This block holds a ball screw's thrust bearings at a linear module's drive end: 1,044 N either way. x runs from the motor plate's bearing plane toward the carriage, z from the mounting face; the screw axis is at z 27.
- Bearings: two 22 × 7 mm, x −13.5 to 0.5, up to 0.5 mm narrower as a pair. Retainer: four M3 on a 28 mm circle, at 45°.
- Motor plate: slides ±1.2 mm sideways, M4 at y ±19, z 5.5 and 36.
- Base: seat at z 6 from x 11 to the guide rail at x 32.5; M4 from below at x 17 and 27, y ±9; 3 mm dowels at x 27, y ±17. Host screws may rise 1.5 mm above the seat at x 17, y ±17.
- Side covers: y ±22.5, M3 at x 16, z 17. Their T-slots bulge in to y ±20 from z 25.8 to 34.2, and their lips reach in to y ±12.5 above z 37.5.
- Nut: 24 mm barrel reaches x 6.5, in a crash x 3.5. Its screws, at y ±15, z 23 and 31, are tightened from the motor side; stop pads later plug into the same lines.
- Strip clamp: M3 at x 5, y ±9.5, on top at z 40.5.

1,000 a year.

The bearing seat, the plate's guide and the plate's face must agree, so I mill the block from 6061-T6 and bore the seat in the same set-up.

A 26 mm square snout reaches back to x −12.8. Its outside guides the motor plate; inside is a 22 mm seat, 13.3 mm deep. The 14 mm pair stands 0.7 mm out, so even the narrowest pair still stands 0.2 mm out and gets clamped. A 2 mm shoulder with a 17 mm hole takes the push. Behind it a 25 mm bore lets the nut's barrel run into the block, which saves length.

Thrust acts 21 mm above the seat: 22 N m. An 11 mm thick foot runs out to x 32 and spreads the screws, so the worst M4 sees about 660 N. Two reliefs, 1.5 mm deep, keep the host's screw tips from lifting it. Four 3.4 mm holes pass the key for the nut's screws, and then hold the pads' pegs.

The model, in build123d:

```python
"""Drive block."""

import math
from build123d import *

AXIS_Z = 27  # screw and motor
PITCH = {2: 0.4, 3: 0.5, 4: 0.7, 5: 0.8}
CLEARANCE = {2: 2.4, 3: 3.4, 4: 4.5}
DRILL_POINT = 140
LEAD_IN = 0.4
DOWEL_L = 8
DOWEL_TIGHT = 2.98
BODY_W, BODY_H = 51, 40.5
TOP_R, BOTTOM_R = 2, 3
PROFILE_X, PROFILE_L = 11, 305.5  # base and side covers
PROFILE_END = PROFILE_X + PROFILE_L
END_GAP = 0.2  # between the profiles and the drive block, which its dowels alone locate
SEAT_Z = 6
ROW_Y = 17  # both rows of holes in the floor
MOUNT_XS, MOUNT_TAP = (17, 47, 172, 297), (4, 6.4, 7.5)  # M4 for the host's screws, blind but for the first pair, which lies under the drive block
COVER_INNER_Y = 22.5
COVER_SCREW_IN, COVER_SCREW_Z = 5, 17
COVER_SCREW_XS = (PROFILE_X + COVER_SCREW_IN, PROFILE_END - COVER_SCREW_IN)
FLANGE_T = PROFILE_X - END_GAP
TONGUE_SIDE_Z, TONGUE_WAIST_Y, TONGUE_WAIST_Z, TONGUE_TOP, TONGUE_R = 20, 19.5, 25, 34, 6.5
TONGUE_END, FOOT_END, FOOT_TOP = 21.5, 32, 17
FOOT_SCREW_XS, FOOT_SCREW_Y, FOOT_DOWEL_X = (17, 27), 9, 27
SNOUT_AF, SNOUT_R = 26, 3.5  # holds the bearing pair and guides the motor plate
SHOULDER_D, SHOULDER_T = 17, 2  # behind the bearing pair
NUT_ROOM_D = 25  # the ball nut's barrel runs into it
COVER_TAP = (3, 6, 7.5)
CLAMP_THROUGH_TAP = (3, 9, 10)
RETAINER_TAP = (3, 6.6, 8)
PLATE_TAP = (4, 7.2, 8.5)
FOOT_TAP = (4, 7.4, 8.5)
FOOT_DOWEL_HOLE = (DOWEL_TIGHT, DOWEL_L / 2, 5.5)  # reamed as deep as the dowel goes
FOOT_RELIEF = MOUNT_TAP[2] - SEAT_Z  # over the first pair of mounting holes, which so take as long a screw as the others
PAIR_D = 22
PAIR_W = 7
PAIR_X = -13.5  # the bearing pair's end toward the retainer
PAIR_END = PAIR_X + 2 * PAIR_W
RETAINER_PCD = 28
RETAINER_GAP = 0.7  # the pair stands this far out of its seat, so that the retainer clamps the narrowest matched pair of ISO 492 too
SNOUT_X = PAIR_X + RETAINER_GAP
NUT_PCD = 31
NUT_ANGLE = 15
CLAMP_XS = (5, 315.5)
CLAMP_PITCH = 19
PLATE_SCREWS = [(y, z) for y in (-19, 19) for z in (9, -21.5)]  # (y, z) from the screw's axis
ON_MIN = (Align.CENTER, Align.CENTER, Align.MIN)
FORE = (1, 0, 0)
AFT = (-1, 0, 0)
UP = (0, 0, 1)
DOWN = (0, 0, -1)


def facing(point, outward):
    """A place on a face: its z points out of the material."""
    return Plane(point, z_dir=outward).location


def cross_holes(pcd, angle):
    """Four (y, z) on a circle, at an angle above and below the level."""
    y, z = pcd / 2 * math.cos(math.radians(angle)), pcd / 2 * math.sin(math.radians(angle))
    return [(y, z), (-y, z), (-y, -z), (y, -z)]


def corners(a, b):
    return [(-a / 2, -b / 2), (a / 2, -b / 2), (a / 2, b / 2), (-a / 2, b / 2)]


def mirrored(half):
    """A symmetric outline from its +y half."""
    return half + [(-y, *rest) for y, *rest in reversed(half)]


def rounded(outline):
    """A sketch from corners (u, v) or (u, v, radius)."""
    with BuildSketch() as shape:
        with BuildLine():
            Polyline([corner[:2] for corner in outline], close=True)
        make_face()
        for u, v, radius in [corner for corner in outline if len(corner) == 3]:
            fillet(shape.vertices().sort_by_distance((u, v, 0))[0], radius)
    return shape.sketch


def blind_hole(d, depth, drill_d, drill_depth):
    """What a drill and then a tap or reamer take away below a face."""
    point = drill_d / 2 / math.tan(math.radians(DRILL_POINT / 2))
    with BuildPart() as hole:
        with BuildSketch(Plane.XZ):
            Polygon((0, 0), (0, -drill_depth - point), (drill_d / 2, -drill_depth), (drill_d / 2, -depth), (d / 2, -depth), (d / 2, 0), align=None)
        revolve(axis=Axis.Z)
    return hole.part


def tapped(d, depth, drill_depth):
    return blind_hole(d, depth, d - PITCH[d], drill_depth)


def reamed(d, depth, drill_depth):
    return blind_hole(d, depth, round(d - 0.2, 1), drill_depth)


def rims(part, radius, axis, position):
    """The circular edges of a radius that lie at a position along an axis."""
    circles = part.edges().filter_by(GeomType.CIRCLE).filter_by(lambda edge: abs(edge.radius - radius) < 0.001)
    return circles.filter_by_position(axis, position - 0.001, position + 0.001)


RETAINER_SCREWS = cross_holes(RETAINER_PCD, 45)
NUT_SCREWS = cross_holes(NUT_PCD, NUT_ANGLE)
FOOT_SCREWS = [(x, side * FOOT_SCREW_Y) for x in FOOT_SCREW_XS for side in (-1, 1)]
FOOT_DOWELS = [(FOOT_DOWEL_X, side * ROW_Y) for side in (-1, 1)]
FOOT_RELIEFS = [(MOUNT_XS[0], side * ROW_Y) for side in (-1, 1)]
BODY_OUTLINE = mirrored([(BODY_W / 2, 0, BOTTOM_R), (BODY_W / 2, BODY_H, TOP_R)])
SNOUT_OUTLINE = [(y, z, SNOUT_R) for y, z in corners(SNOUT_AF, SNOUT_AF)]
TONGUE_SIDE = [(COVER_INNER_Y, SEAT_Z), (COVER_INNER_Y, TONGUE_SIDE_Z), (TONGUE_WAIST_Y, TONGUE_WAIST_Z, TONGUE_R), (TONGUE_WAIST_Y, TONGUE_TOP)]
TONGUE_OUTLINE = mirrored(TONGUE_SIDE)  # what lies between the side covers
NUT_ROOM_X = PAIR_END + SHOULDER_T

with BuildPart() as block:
    with BuildSketch(Plane.YZ):  # flange
        add(rounded(BODY_OUTLINE))
    extrude(amount=FLANGE_T)
    with BuildSketch(Plane.YZ.shift_origin((0, 0, AXIS_Z))):  # snout
        add(rounded(SNOUT_OUTLINE))
    extrude(amount=SNOUT_X)
    with BuildSketch(Plane.YZ.offset(FLANGE_T)):  # tongue
        add(rounded(TONGUE_OUTLINE))
    extrude(amount=TONGUE_END - FLANGE_T)
    with Locations((TONGUE_END, 0, SEAT_Z)):  # foot
        Box(FOOT_END - TONGUE_END, 2 * COVER_INNER_Y, FOOT_TOP - SEAT_Z, align=(Align.MIN, Align.CENTER, Align.MIN))
    with Locations(facing((SNOUT_X, 0, AXIS_Z), AFT)):  # H7 seat of the bearing pair
        CounterBoreHole(SHOULDER_D / 2, PAIR_D / 2, PAIR_END - SNOUT_X)
    with Locations(facing((NUT_ROOM_X, 0, AXIS_Z), FORE)):
        Cylinder(NUT_ROOM_D / 2, FOOT_END - NUT_ROOM_X, align=ON_MIN, mode=Mode.SUBTRACT)
    chamfer(rims(block, PAIR_D / 2, Axis.X, SNOUT_X), LEAD_IN)
    with Locations([facing((SNOUT_X, y, AXIS_Z + z), AFT) for y, z in RETAINER_SCREWS]):
        add(tapped(*RETAINER_TAP), mode=Mode.SUBTRACT)
    with Locations([facing((0, y, AXIS_Z + z), AFT) for y, z in PLATE_SCREWS]):
        add(tapped(*PLATE_TAP), mode=Mode.SUBTRACT)
    with Locations([facing((TONGUE_END, y, AXIS_Z + z), FORE) for y, z in NUT_SCREWS]):  # a key reaches the nut's screws; then the stop pads' pegs shut them
        Hole(CLEARANCE[3] / 2)
    with Locations([facing((CLAMP_XS[0], side * CLAMP_PITCH / 2, BODY_H), UP) for side in (-1, 1)]):
        add(tapped(*CLAMP_THROUGH_TAP), mode=Mode.SUBTRACT)
    with Locations([facing((COVER_SCREW_XS[0], side * COVER_INNER_Y, COVER_SCREW_Z), (0, side, 0)) for side in (-1, 1)]):
        add(tapped(*COVER_TAP), mode=Mode.SUBTRACT)
    with Locations([facing((x, y, SEAT_Z), DOWN) for x, y in FOOT_SCREWS]):
        add(tapped(*FOOT_TAP), mode=Mode.SUBTRACT)
    with Locations([facing((x, y, SEAT_Z), DOWN) for x, y in FOOT_DOWELS]):
        add(reamed(*FOOT_DOWEL_HOLE), mode=Mode.SUBTRACT)
    with Locations([facing((x, y, SEAT_Z), DOWN) for x, y in FOOT_RELIEFS]):  # room for the tips of the host's screws
        Hole(CLEARANCE[4] / 2, FOOT_RELIEF)

result = block.part
```
